- A removable lid for an equipment bay in the underside of a drone's wing. A motor's speed controller is taped to its inner face and must shed its heat through it.
- Datum: the middle of the bay; mm.
- Opening in the wing's skin: 72.8 x 66.8 with 4.4 corner radii. The lid lies flush in it.
- Behind the skin, a frame with a clear opening of 54 x 48 has pilot holes for 2.2 mm tapping screws at 62 x 56.
- The controller is 26 x 44 and weighs 38 g.
- Heat: about 3 W in cruise, and 15 W for short spells at take-off. Air passes at 20 m/s, at up to 35 °C.
- Quantity: 20 a year.

Heat settles the material: a plastic lid would keep it in the wing. A plate of 5052 aluminium spreads it to the airstream. Taking 60 W/m²K for air at 20 m/s, the outer face of 0.0048 m² sheds 3 W at about 10 °C above the air. Take-off is short, and the metal and the controller soak up part of it.

At 1.2 mm the plate is stiff enough between screws 62 mm apart and weighs 15 g. It is cut flat by laser and anodised against weather.

It measures 72 x 66 mm with 4 mm corners, which leaves 0.4 mm all round in the opening. Four 2.4 mm holes clear the tapping screws. The inner face stays plain, so the controller's thermal tape touches it everywhere.

The part in FreeCAD (millimetres):

```python
"""Controller cover."""

import FreeCAD as App
import Part
from FreeCAD import Vector

COVER = (72, 66, 1.2)
COVER_SCREWS = (62, 56)


def about(middle, size):
    return middle - size / 2, middle + size / 2


def corners(size, x=0, y=0):
    return [(u, v) for u in about(x, size[0]) for v in about(y, size[1])]


# it is the speed controller's heat sink
piece = Part.makeBox(*COVER, Vector(-COVER[0] / 2, -COVER[1] / 2, 0))
upright = [e for e in piece.Edges if abs(e.CenterOfMass.z - COVER[2] / 2) < 1e-6]
piece = piece.makeFillet(4, upright)
holes = [Part.makeCylinder(1.2, COVER[2] + 2, Vector(x, y, -1)) for x, y in corners(COVER_SCREWS)]
piece = piece.cut(holes)

result = piece
Part.show(result)
```
